- One of two upright side plates of a slewing column that carries a boom; their inner faces stand 250 apart.
- Datum: slewing axis (y forward) and the top of the round base (z up).
- Boom pin, 60 mm: y -200, z 847. Lift cylinder pin, 60 mm: y -30, z 432. Both sit in 130 mm bosses on the outer faces, bored in line after welding.
- Levelling cylinder pin, 40 mm, directly in the plate: y -155, z 607.
- The base's bolt heads begin 380 from the axis.
- Loads per pair: lift cylinder 422 kN, rising forward at 22 degrees when the boom is level; levelling cylinder 134 kN.
- 80 a year.

The lift cylinder pushes the lower pin back while the boom pulls the upper one forward, 415 mm higher. With the boom level, about 392 kN of the force is horizontal, so the pair bends with 163 kN m at the lower pin. The levelling cylinder lies almost parallel and can push with 125 kN more, 240 mm below the boom pin; that adds 30 kN m and makes 193. There the plate is 459 long. At 20 mm thick, two plates have 1.4 million mm³ and see about 138 MPa, so S355 is enough.

The outline follows that moment: 680 long at the foot, 170 at the top. The foot's corners lie 374 mm from the axis, just inside the base's bolt heads.

The two large holes are 61 mm, wider than their pins, because the bosses are bored after welding and do the bearing. The levelling pin sits in the plate itself: 67 kN on 40 x 20 is 84 MPa. Everything is one laser cut, then welding and paint.

The part in OpenSCAD (millimetres):

```openscad
// Column cheek.
//
// y counts from the slewing axis, but z from the floor: the top of the round base is at z 1288 (COLUMN_FOOT). x counts from the plate's left face.

$fn = 180;

LUG_PLAY = 0.4;  // on the holes of welded lugs
DECK = 1110;
DECK_T = 8;
UNDER_DECK = DECK - DECK_T;
RAIL_TOP = UNDER_DECK - 40;
TAIL_TOP = RAIL_TOP + 100;
SLEW_SEAT = TAIL_TOP + 25;
RING_TOP = SLEW_SEAT + 76;
COLUMN_FOOT = RING_TOP + 25;
CHEEK_T = 20;
// y, z on the column
HEEL = [-200, 2135];
LIFT_BASE = [-30, 1720];
MASTER_BASE = [-155, 1895];
LONG_PIN_D = 60;
MASTER_PIN_D = 40;

function xy(p) = [p[0], p[1]];
function unit(v) = v / norm(v);

// Points of the arc that rounds corner p, between its neighbours, counterclockwise.
function corner_arc(before, p, after, r) =
    let (
        a = unit(before - p),
        b = unit(after - p),
        half = acos(a * b) / 2,
        centre = p + unit(a + b) * r / sin(half),
        start = p + a * r / tan(half) - centre,
        from = atan2(start[1], start[0]),
        sweep = 180 - 2 * half,
        steps = ceil($fn * sweep / 360)
    )
    [for (i = [0:steps])
        let (angle = from + sweep * i / steps)
        centre + r * [cos(angle), sin(angle)]];

// A closed convex sketch through corners [u, v, radius], counterclockwise.
module outline(corners) {
    n = len(corners);
    polygon([
        for (i = [0:n - 1])
            let (p = corners[i])
            each p[2] > 0
                ? corner_arc(xy(corners[(i + n - 1) % n]), xy(p), xy(corners[(i + 1) % n]), p[2])
                : [xy(p)]
    ]);
}

module holes(places, d) {
    for (at = places)
        translate(at) circle(d = d);
}

// Sketch in y, z; it extrudes to the right.
rotate([90, 0, 90])
    linear_extrude(height = CHEEK_T)
        difference() {
            outline([
                [-335, COLUMN_FOOT, 0],
                [345, COLUMN_FOOT, 0],
                [345, COLUMN_FOOT + 40, 0],
                [-135, HEEL[1] + 100, 90],
                [-305, HEEL[1] + 100, 90]
            ]);
            holes([HEEL, LIFT_BASE], LONG_PIN_D + 1);
            holes([MASTER_BASE], MASTER_PIN_D + LUG_PLAY);
        }
```
